- Reinforces a truck's sheet steel cover, 2 mm thick, where a key-operated isolator passes through it.
- The isolator has an M22 thread, 14 mm long, a head of 28 mm diameter outside and a 5 mm panel nut inside. Key and hand work on it daily.
- Datum: the isolator's axis. The cover is flat for 40 mm toward the truck's flank and 63 mm toward its middle, and for more than 100 mm up and down.
- The part sits outside, in view and within reach of hands. It must stay in place when the isolator is taken out.
- Indoors, dry; 300 a year.

The cover's 2 mm skin flexes when a key is turned in it. A second 2 mm sheet, clamped by the isolator's own nut, doubles the thickness there. Skin, plate and nut take up 9 of the 14 mm of thread, so the standard nut still fits.

I cut it by laser from DC01, like any small flat cover part: 72 × 52 mm with 4 mm corners. Centred on the isolator, it reaches 36 mm each way and stays on the 40 mm of flat toward the flank.

The middle hole is 22.3 mm, the standard size for such operators. Two 4.5 mm holes for M4 screws keep the plate on when the isolator is out. They lie 29 mm toward the truck's middle, 17 mm above and below the axis, which leaves the screw heads well clear of the isolator's. Tumbling takes the sharpness off the edges before the powder coat.

CAD program (build123d, mm):

```python
"""Isolator plate."""

from build123d import *

SIDES = (-1, 1)  # below, above the axis
CUT = Mode.SUBTRACT
CLEAR = {3: 3.4, 4: 4.5, 5: 5.5, 6: 6.6, 8: 9, 10: 11, 12: 13.5}
SKIN = 2
PANEL_HOLE = 22.3
ISOLATOR_PLATE = (72, 52)
ISOLATOR_SCREWS = [(-29, k * 17) for k in SIDES]


def holes(d, spots):
    """Round holes in the open sketch."""
    with Locations(*spots):
        Circle(d / 2, mode=CUT)


with BuildPart() as plate:
    with BuildSketch():
        RectangleRounded(*ISOLATOR_PLATE, 4)
        holes(PANEL_HOLE, [(0, 0)])
        holes(CLEAR[4], ISOLATOR_SCREWS)
    extrude(amount=SKIN)

result = plate.part
```
